Behind a service opening in the back of a robot's curved ABS skirt, this part forms the ledge on which the hatch is screwed. Heights are from the floor and widths from the middle. The opening is 160 mm wide and runs from 800 to 958 mm, with corners of radius 58 below and 75 above. The skirt's wall is 3 mm thick and leans forward toward the waist. The hatch has an M4 screw 69 mm to either side at 875 mm, measured on its outer face and square to it, for bonding nuts with a 6 mm barrel and a 12 mm flange. Through the ledge a technician must reach, on the middle line, two screws with 13 mm heads at 896 and 928 mm and a plug 35 mm across at 842. Only the hatch loads it. The need is 400 a year.

The ledge has to lie against a double curve, so I form it from ABS to the skirt's inner shape, less 0.15 mm for the adhesive, and then rout it. A flat frame would touch only in places. ABS also bonds well to the skirt.

The plug's lower edge and the upper screw's head span from about 824 to 935 mm. A round window of 118 mm, centred at 879, clears both and lets a hand in. It leaves a ledge of about 20 mm above, below and at the sides. Each nut sits in a 6.1 mm hole, which runs square to the wall and so leans toward the window on its way in. On the inner face, where the flange lies, about 5 mm of material is left toward the window; the flange reaches 3 mm past the barrel, so that is enough.

The frame laps 8 mm past the opening above and below, and further at the sides, for the bond. It is 3 mm thick.

CAD program (build123d, mm):

```python
"""Waist hatch frame. The ledge behind an opening, which carries the hatch's nuts"""

import functools
import math
from build123d import *

LEFT, RIGHT = 1, -1
SIDES = (LEFT, RIGHT)
FIGURE = [
    (10, -262, 262, 262, 2), (60, -266, 266, 266, 2), (150, -269, 269, 269, 2), (300, -255, 253, 259, 2),
    (450, -233, 229, 238, 2), (600, -204, 196, 205, 2), (750, -166, 153, 161, 2), (870, -127, 108, 120, 2),
    (940, -103, 84, 100, 2.1), (990, -94, 74, 93, 2.3), (1040, -98, 72, 97, 2.7), (1110, -124, 79, 113, 3.7),
    (1180, -149, 85, 126, 4.2), (1232, -157, 70, 132, 4.2), (1262, -154, 44, 120, 3.3), (1284, -145, 15, 86, 2.5),
    (1303, -131, -12, 54, 2.1), (1320, -118, -28, 39, 2), (1338, -114, -30, 36, 2), (1351, -118, -20, 39, 2),
    (1365, -128, 0, 47, 2), (1400, -149, 17, 64, 2), (1440, -166, 26, 79, 2), (1478, -171, 26, 84, 2),
    (1512, -161, 15, 76, 2), (1538, -138, -7, 56, 2), (1554, -104, -34, 29, 2), (1560, -72, -62, 5, 2),
]
HEM_Z = 30
WAIST_Z = 990
NECK_Z = 1322
WALL = 3
BOND = 0.15
WAIST_HATCH = (160, 800, 958, 58, 75)
BATTERY_HATCH = (260, 110, 465, 25, 25)
FRAME_LAP, FRAME_FRONT = 8, {WAIST_HATCH: -66, BATTERY_HATCH: -175}
HAND_HOLE_D, BATTERY_WINDOW = 118, (244, 315, 6)  # the frames' openings
WAIST_HATCH_SCREWS = [(side * 69, 875) for side in SIDES]  # y, z
BATTERY_HATCH_SCREWS = [(side * 95, z) for side in SIDES for z in (121, 454)]
ARM_LEAN = 20
SLEEVE_X = -19
SLEEVE_Z = 1145
SHOULDER_Z = 1220
SHOULDER_X = SLEEVE_X - (SHOULDER_Z - SLEEVE_Z) * math.tan(math.radians(ARM_LEAN))
SEAM_TILT = math.degrees(math.atan2(-SHOULDER_X, SHOULDER_Z - WAIST_Z))
HEAD_SEAM_X = (WAIST_Z - NECK_Z) * math.tan(math.radians(SEAM_TILT))  # the shells are formed in halves, which meet on the widest line
TEE_NUT_D = 6


def flow(rows):
    """A row for each s from 0 to 1, on curves that pass through the given rows and never overshoot them."""
    steps = [math.dist(a[:-1], b[:-1]) for a, b in zip(rows, rows[1:])]
    rates = [[(v - u) / h for u, v in zip(a, b)] for a, b, h in zip(rows, rows[1:], steps)]
    means = [[2 * p * q / (p + q) if p * q > 0 else 0 for p, q in zip(a, b)] for a, b in zip(rates, rates[1:])]
    slopes, whole = [rates[0], *means, rates[-1]], sum(steps)

    def row(s):
        s, k = s * whole, 0
        while k < len(steps) - 1 and s > steps[k]:
            s, k = s - steps[k], k + 1
        t, h = s / steps[k], steps[k]
        return [(1 + 2 * t) * (1 - t) ** 2 * a + t * (1 - t) ** 2 * h * p + t * t * (3 - 2 * t) * b + t * t * (t - 1) * h * q
                for a, b, p, q in zip(rows[k], rows[k + 1], slopes[k], slopes[k + 1])]
    return row


def oval(turn, fullness):
    """Flatter than an ellipse where a half shell's crown lies, and round at the seam, so that it leaves its tool."""
    across = math.sin(turn)
    return math.copysign(math.sqrt(1 - abs(across) ** fullness), math.cos(turn)), across


def solve(rising, value, low=0.0, high=1.0):
    """Where a rising function takes a value."""
    for _ in range(40):
        middle = (low + high) / 2
        low, high = (middle, high) if rising(middle) < value else (low, middle)
    return low


def seam_x(z):
    """The widest line: upright on skirt and head, leaning back through the shoulders between them."""
    return max(HEAD_SEAM_X, min(0, (WAIST_Z - z) * math.tan(math.radians(SEAM_TILT))))


def trunk(rows):
    """The surface through level sections, as a point for each s along it and each turn round it."""
    row = flow(rows)

    def point(s, turn):
        z, back, front, half, fullness = row(s)
        u, v = oval(turn, fullness)
        seam = seam_x(z)
        return Vector(seam + u * (front - seam if u > 0 else seam - back), v * half, z)
    return point


figure = trunk(FIGURE)


def outward(surface, s, turn, step=0.002):
    round_it = surface(s, turn + 0.01) - surface(s, turn - 0.01)
    return round_it.cross(surface(s + step, turn) - surface(s - step, turn)).normalized()


@functools.cache
def lofted(surface, inset=0.0, start=0.0, end=1.0, sections=36, around=36):
    """The solid that lies an even distance inside a surface."""
    rings = []
    for i in range(sections):
        s = start + (end - start) * i / (sections - 1)
        turns = [2 * math.pi * k / around + 2.1 for k in range(around)]
        ring = [surface(s, t) - outward(surface, s, t, (end - start) / sections / 4) * inset for t in turns]
        if i in (0, sections - 1):
            across = (surface(s, 0) - surface(s, math.pi)).cross(surface(s, math.pi / 2) - surface(s, -math.pi / 2))
            ring = [p.project_to_plane(Plane(sum(ring, Vector()) / around, z_dir=across)) for p in ring]
        rings.append(Wire([Edge.make_spline(ring, periodic=True, parameters=list(range(around + 1)))]))
    return Solid.make_loft(rings)


def level(z):
    return solve(lambda s: figure(s, 0).Z, z)


def figure_between(low, high, inset=0.0):
    """The figure, reaching a little past two heights."""
    return lofted(figure, inset, level(low - 16), level(high + 16), sections=64 if high - low > 100 else 20)


def on_figure(y, z, front=True, inset=0.0):
    """A place on the figure's front or back, with its z axis pointing out and its y axis up."""
    s = level(z)
    turn = solve(lambda t: figure(s, t).Y, y, -math.pi / 2, math.pi / 2)
    turn = turn if front else math.pi - turn
    out = outward(figure, s, turn)
    return Plane(figure(s, turn) - out * inset, x_dir=Vector(0, 0, 1).cross(out), z_dir=out).location


def slab(low, high, back=-400, front=400, right=-400, left=400):
    return Solid.make_box(front - back, left - right, high - low, Plane((back, right, low)))


def drilled(place, d, depth=12):
    """A drill's path through a shell, square to it."""
    return Solid.make_cylinder(d / 2, 2 * depth, Plane(place).offset(-depth))


def through(outline, reach):
    """An outline in y and z, carried along x: forward from the head's seam, or back from x = 0."""
    return Solid.extrude(Plane.YZ.offset(HEAD_SEAM_X if reach > 0 else 0) * outline.face(), (reach, 0, 0))


HATCH_FIXINGS = {WAIST_HATCH: [on_figure(y, z, front=False) for y, z in WAIST_HATCH_SCREWS],
                 BATTERY_HATCH: [on_figure(y, z, front=False) for y, z in BATTERY_HATCH_SCREWS]}


def frame_window(hatch):
    with BuildSketch() as window:
        with Locations((0, sum(hatch[1:3]) / 2)):
            if hatch == BATTERY_HATCH:
                RectangleRounded(*BATTERY_WINDOW)
            else:
                Circle(HAND_HOLE_D / 2)
    return window.sketch


hatch = WAIST_HATCH

low, high = hatch[1:3]
with BuildPart() as part:
    add(figure_between(HEM_Z, WAIST_Z, WALL + BOND))
    add(slab(low - FRAME_LAP, high + FRAME_LAP, front=FRAME_FRONT[hatch]), mode=Mode.INTERSECT)
    add(through(frame_window(hatch), -400), mode=Mode.SUBTRACT)
    add(figure_between(HEM_Z, WAIST_Z, 2 * WALL + BOND), mode=Mode.SUBTRACT)
    add([drilled(place, TEE_NUT_D + 0.1) for place in HATCH_FIXINGS[hatch]], mode=Mode.SUBTRACT)

result = part.part
```
